This part closes the motor can of a screw actuator and holds the upper bearing of its hollow rotor. The actuator swings an exoskeleton's leg sideways.

Datum: the can's rim, z = 0, outward positive.
- The can is 86 mm across with a bore of 76.05 mm. It has six M2.5 threads at even steps on a radius of 40.5 mm; seen from the axis, the nearest two lie 30° to either side of the encoder reader's middle.
- The motor's end windings reach up to z = -8.
- The angular contact bearing is 40 x 52 x 7 and lies from -2 to 5. The rotor's flange sits on its inner ring.
- An encoder reader stands at z = 5 on two M2.5 screws, 34 mm to one side of the axis and 11 mm either way.

The rotor pushes the bearing toward the can with up to 2.3 kN. Two go into each machine, so ten a year.

Bearing seat and can fit must run true to each other, which a lathe gives directly. The part is turned from 7075 and only its holes are milled.

A spigot of 76 mm enters the can by 5 mm and stops 3 mm short of the windings. The flange above it is 5 mm thick and as wide as the can. The bearing seat, 51.98 mm, opens outward and ends on a shoulder with a 48 mm bore. The thrust presses the outer ring on that shoulder: 2,300 N on 314 mm² is 7 MPa. It also presses the lid onto the can, so the six small screws only locate it.

The reader's threads go through the full 10 mm where flange and spigot overlap. Anodising finishes it.

The part in OpenSCAD (millimetres):

```openscad
// Swing lid. z points outward as in the brief, but the can's rim lies at z = 57 here.

$fn = 192;

TAP = 2.5;
CLEAR = 2.9;
LEAD_IN = 0.5;
PRESS = 0.02;
SWING_CAN_D = 86;
SWING_CAN_TOP = 57;
SWING_LID_TOP = 62;
SWING_SCREW_R = 40.5;
SWING_READER_SCREWS = [[-34, -11], [-34, 11]];
eps = 0.01;

module drilled(d, depth) {
    translate([0, 0, SWING_LID_TOP - depth - eps])
        cylinder(d = d, h = depth + 2 * eps);
}

module body() {
    can_r = SWING_CAN_D / 2;
    seat_r = (52 - PRESS) / 2;

    rotate_extrude()
        polygon([
            [24, 52],
            [38 - LEAD_IN, 52],
            [38, 52 + LEAD_IN],
            [38, SWING_CAN_TOP],
            [can_r, SWING_CAN_TOP],
            [can_r, SWING_LID_TOP - LEAD_IN],
            [can_r - LEAD_IN, SWING_LID_TOP],
            [seat_r + LEAD_IN, SWING_LID_TOP],
            [seat_r, SWING_LID_TOP - LEAD_IN],
            [seat_r, SWING_LID_TOP - 7],
            [24, SWING_LID_TOP - 7]
        ]);
}

difference() {
    body();

    for (a = [30 : 60 : 330])
        rotate([0, 0, a])
            translate([SWING_SCREW_R, 0, 0])
                drilled(CLEAR, 10);

    for (p = SWING_READER_SCREWS)
        translate(p)
            drilled(TAP, 10);
}
```
